- Seats four small steel balls, on which a larger support ball rolls under a robot car.
- Datum: the deck's underside on the ball's vertical axis; depths run down, mm.
- One design must serve two casters: a 12 ball with its centre 7.8 deep, and a 9 ball with its centre 5.8 deep.
- Small balls: 2 diameter, centres 2.07 deep on a circle of 4.0 radius. They must turn freely.
- It lies against the deck in a round mouth 12.4 across. Two notches in the mouth's edge, 2.2 wide, 14.2 over their ends and 1.4 deep, can stop it turning.
- Load about 3 N, downward from the deck.
- Dry, unlubricated, some dust.
- Straight-pull tool; its gate mark must not touch the mouth.
- 6,000 a year for both places.

Four balls share 3 N at 35° to the vertical under the 12 mm ball, so each carries 3 / (4 x cos 35°) = 0.9 N. Acetal bears that and lets steel turn dry.

The race is a disc 12.2 mm across and 3 mm thick, with its flat back against the deck. Each small ball has a round seat with 0.12 mm of play. The seats are set slightly inward, so that a ball touches its seat in line with the 12 mm ball's load. About 1 mm of material remains behind them.

Two hollows clear the larger balls, by 0.4 mm for the 12 mm one and 0.25 mm for the 9 mm one. The same moulding therefore fits both casters.

Two tabs, 14 mm over their ends and 1.2 mm thick, drop into the notches and stop it turning. A flat 0.6 mm deep on the rim carries the gate's stub clear of the mouth. Seats and hollows all open downward, so the tool pulls straight.

CAD program (FreeCAD, mm):

```python
"""Caster race. Lies under the base deck in the housing's mouth, and seats the small balls; origin at the main ball's centre."""

import math
import FreeCAD as App
import Part
from FreeCAD import Vector

DECK_T = 1.6
TYRE_D = 42
AXLE_Z = TYRE_D / 2
DRAFT, ROOT_R = 1, 0.5  # of all mouldings
MOTOR_H = 10
BASE_TOP = AXLE_Z - MOTOR_H / 2
BASE_Z = BASE_TOP - DECK_T
BALL_D, SMALL_BALL_D, SMALL_BALLS, SMALL_BALL_ANGLE = 12, 2, 4, 35
BALL_LIFT = 0.6
SEAT_PLAY = 0.12
RACE_D = 12.2
RACE_T = 3
RACE_TAB_W = 2
RACE_TAB_SPAN = 14
RACE_TAB_T = 1.2
RACE_FLAT_X = RACE_D / 2 - 0.6  # a flat on the rim keeps the gate's stub clear of the housing
BALL_Z = BALL_D / 2 + BALL_LIFT
CASTER_H = BASE_Z - BALL_Z
SMALL_BALL_R = (BALL_D + SMALL_BALL_D) / 2 * math.sin(math.radians(SMALL_BALL_ANGLE))
SMALL_BALL_H = (BALL_D + SMALL_BALL_D) / 2 * math.cos(math.radians(SMALL_BALL_ANGLE))
REAR_BALL_D = 9
REAR_CASTER_H = CASTER_H - SMALL_BALL_H + math.sqrt(((REAR_BALL_D + SMALL_BALL_D) / 2) ** 2 - SMALL_BALL_R**2)
UP = Vector(0, 0, 1)
DOWN = Vector(0, 0, -1)


def disc_wire(depth):
    """Outline of the flatted disc, at a depth below its top."""
    draft = depth * math.tan(math.radians(DRAFT))
    r, x = RACE_D / 2 - draft, RACE_FLAT_X - draft
    a = math.acos(x / r)
    arc = Part.ArcOfCircle(Part.Circle(Vector(0, 0, CASTER_H - depth), UP, r), a, 2 * math.pi - a)
    flat = Part.LineSegment(arc.EndPoint, arc.StartPoint)
    return Part.Wire([arc.toShape(), flat.toShape()])


def tab_wire(depth):
    """Outline of the tabs' bar, at a depth below its top."""
    r = ROOT_R - depth * math.tan(math.radians(DRAFT))
    x, y = RACE_TAB_W / 2 - ROOT_R, RACE_TAB_SPAN / 2 - ROOT_R
    arcs = []
    for i, (cx, cy) in enumerate([(x, y), (-x, y), (-x, -y), (x, -y)]):
        circle = Part.Circle(Vector(cx, cy, CASTER_H - depth), UP, r)
        arcs.append(Part.ArcOfCircle(circle, i * math.pi / 2, (i + 1) * math.pi / 2))
    edges = []
    for i, arc in enumerate(arcs):
        edges.append(arc.toShape())
        edges.append(Part.LineSegment(arc.EndPoint, arcs[(i + 1) % 4].StartPoint).toShape())
    return Part.Wire(edges)


pocket, inset = SMALL_BALL_D / 2 + SEAT_PLAY, 1 - 2 * SEAT_PLAY / (BALL_D + SMALL_BALL_D)  # each ball touches its seat in line with the load
race = Part.makeLoft([disc_wire(0), disc_wire(RACE_T)], True, True)
tabs = Part.makeLoft([tab_wire(0), tab_wire(RACE_TAB_T)], True, True)
race = race.fuse(tabs).removeSplitter()
race = race.cut(Part.makeSphere(BALL_D / 2 + 0.4))
race = race.cut(Part.makeSphere(REAR_BALL_D / 2 + 0.25, Vector(0, 0, CASTER_H - REAR_CASTER_H)))  # room for the rear ball
for i in range(SMALL_BALLS):
    a = math.radians(45 + i * 360 / SMALL_BALLS)
    seat = Vector(SMALL_BALL_R * math.cos(a), SMALL_BALL_R * math.sin(a), SMALL_BALL_H) * inset
    dome = Part.makeSphere(pocket, seat, UP, 0, 90, 360)
    race = race.cut(dome.fuse(Part.makeCylinder(pocket, SMALL_BALL_D, seat, DOWN)))

result = race.removeSplitter()
Part.show(result)
```
